In each lift crank's bearing housing of a pallet shuttle, a ring must hold the inner rings of two ball bearings apart while a locknut clamps them on the journal. The bearings are 30 × 62 × 16 mm and sit flush with both ends of an 84 mm long housing, against shoulders 52 apart; the journal measures 30.01, the inner rings are 40.3 across, and the bearings' fixed seals begin just outside them. The crank turns at 21 rpm, the radial load stays in the bearings, and 600 rings are needed a year.

The length follows from the housing: 84 − 2 × 16 = 52 mm, the same as between the shoulders of the outer rings. If the ring were shorter, the locknut would pull the inner rings together and load the balls sideways; so length and parallel faces are what matter here.

The outside is free within limits. At 38.1 it stays 1.1 per side inside the inner rings' edge, so it cannot rub on the seals, which stand still. The bore of 30.2 slides over the journal with 0.19 of play. That leaves a wall of 3.95, enough for a broad seat on the rings.

It is turned from C45 tube, which saves drilling out a bar, and faced to length in a second chucking. Tumbling removes the burrs that would keep a face from seating, and blackening adds almost no thickness.

The part in CadQuery (millimetres):

```python
"""Bearing spacer."""

import cadquery as cq

BEARING = (30, 62, 16)  # 6206-2RS, for the cranks
CARTRIDGE_L = 84
SPACER_D, SPACER_BORE, SPACER_L = 38.1, 30.2, CARTRIDGE_L - 2 * BEARING[2]


spacer = cq.Workplane("XY").circle(SPACER_D / 2).circle(SPACER_BORE / 2).extrude(SPACER_L)

result = spacer
```
